- Guards belts and ball screws at one side of a machine hood. It comes off for service while the control cabinet stays.
- Datum: the lower rear corner of the area to close, with distances forward and up. The cabinet's wall stands at 393 mm, and the top cover's rim at 785 mm.
- M5 threads: in the bed at (68, 10) and (348, 10), in the top rail at (68, 773) and (348, 773), in the rear cover's lip at (13, 260) and (13, 530). These faces lie in one plane, 2 mm inside the hood's outer face.
- A 5 mm plate with air units lies over the corner, up to 46 mm forward and 70 mm up.
- An 8 mm air hose and a 3.5 mm cable enter at (98, 95), through a membrane grommet for 40 mm holes in 2 mm sheet.
- Dry hall, no load. 40 a year.

Bed, top rail and rear lip support three edges in one plane, so a flat sheet does and nothing needs bending. It is laser-cut from DC01, 391 × 783 mm. The 2 mm thickness brings it flush with the hood and is also what the grommet grips. At 39.1 × 78.3 × 0.2 cm × 7.85 g/cm³ = 4.8 kg one person can hold it while turning the screws.

The sheet stops 1 mm short of the cabinet's wall and doesn't run behind it. Otherwise the cabinet would have to come off first. The air plate does have to, as it lies over the corner. Hose and cable must also be undone at one end, with the air vented, and drawn out of the grommet. The front screws are 45 mm from that wall, which leaves room for a key.

The sheet is 1 mm short of the area's border on every edge. One that fills the area exactly, at 393 × 785 mm, has no gap to the cabinet's wall or the top cover's rim, so paint and the tolerances of sheet and cabinet can keep it from going in. The holes are placed from the datum, not from the sheet's edges.

There are six 5.5 mm holes for M5. The lower rear one is 68 mm forward, clear of the air plate that covers the corner itself; a screw head there would hold that plate off. The 40 mm hole at (98, 95) brings hose and cable in just beside the air units.

The part in CadQuery (millimetres):

```python
"""Near cover. x runs forward, y up and z outward; the datum, the lower rear corner of the area to close, is at x = -1128, y = 0."""

import cadquery as cq


def grid(us, vs):
    return [(u, v) for u in us for v in vs]


SHEET = 2  # every cover; inside bend radius 1 t
GAP = 1  # from each edge to the area's border, for paint and tolerances
CLEAR = {3: 3.4, 4: 4.5, 5: 5.5, 6: 6.6, 8: 9, 10: 11, 12: 13.5, 16: 17.5}
BASE_L = 1130
STAND_TOP, PAD_T = 655, 15
BED_Z, BED_T = STAND_TOP + PAD_T, 20
FRONT_TOP = 1455
INNER_X = SHEET - BASE_L
HOOD_TOP = 1485
RAIL_H = 50
RAIL_Z = HOOD_TOP - SHEET - RAIL_H
COVER_XS, COVER_ZS = (-70, -400, -780, -1060), (BED_Z + BED_T / 2, RAIL_Z + 10)
COVER_LIP_SCREWS = grid([15 - BASE_L], (930, 1200))
CAB_L = 735
CABLE_PORTS, CABLE_PORT_D = grid((-585, -160, -1030), [765]), 40  # (x, z): motor cables, signals and air into the hood

NEAR_COVER_SCREWS = grid(COVER_XS[2:], COVER_ZS) + COVER_LIP_SCREWS

cover = (
    cq.Workplane("XY", origin=(INNER_X + GAP, GAP, 0))
    .box(-CAB_L - INNER_X - 2 * GAP, FRONT_TOP - BED_Z - 2 * GAP, SHEET, centered=False)
    .copyWorkplane(cq.Workplane("XY"))
    .pushPoints([(x, z - BED_Z) for x, z in NEAR_COVER_SCREWS])
    .circle(CLEAR[5] / 2)
    .cutBlind(SHEET)
    .pushPoints([(x, z - BED_Z) for x, z in CABLE_PORTS[2:]])
    .circle(CABLE_PORT_D / 2)
    .cutBlind(SHEET)
)

result = cover
```
